- The handle by which two people push a 440 kg welding cart.
- Held at each end in a bracket with a blind socket, 32.1 mm in bore and 15 mm deep. The sockets face each other, and their mouths are 560 mm apart.
- The brackets come on from the ends, and are screwed to the cart afterwards.
- Load: 400 N in the middle, two people at 200 N each, when the wheels meet a door sill.
- Gripped with bare hands and gloves, in a shop with grinding dust.
- Yearly need: 100.

This is a plain beam, so a plain tube does it: 6061-T6, 32 mm outside with a 2 mm wall, sawn to length and left bare.

**Length.** 560 mm between the mouths plus 15 mm in each socket makes 590 mm. The ends stand on the sockets' floors, so the bar itself sets the distance between the brackets before they are screwed on. It is bonded in, which needs no cross holes.

**Strength.** Taken as simply supported, 400 N gives 400 x 560 / 4 = 56,000 N mm. The section modulus is 1331 mm³, so the stress is 42 MPa, far under the alloy's yield of about 240 MPa. The bar bends by 1 mm, which a hand hardly feels. A solid bar would weigh about four times as much for no use.

The part in FreeCAD (millimetres):

```python
"""Push bar."""

import FreeCAD as App
import Part
from FreeCAD import Vector

BAR_D = 32
BAR_HALF = 280
BAR_SOCKET = 15

inside = BAR_D - 4
outside = BAR_D
z0 = -BAR_HALF - BAR_SOCKET
z1 = BAR_HALF + BAR_SOCKET

outer = Part.makeCylinder(outside / 2, z1 - z0, Vector(0, 0, z0))
bore = Part.makeCylinder(inside / 2, z1 - z0, Vector(0, 0, z0))
ring = outer.cut(bore)

result = ring
Part.show(result)
```
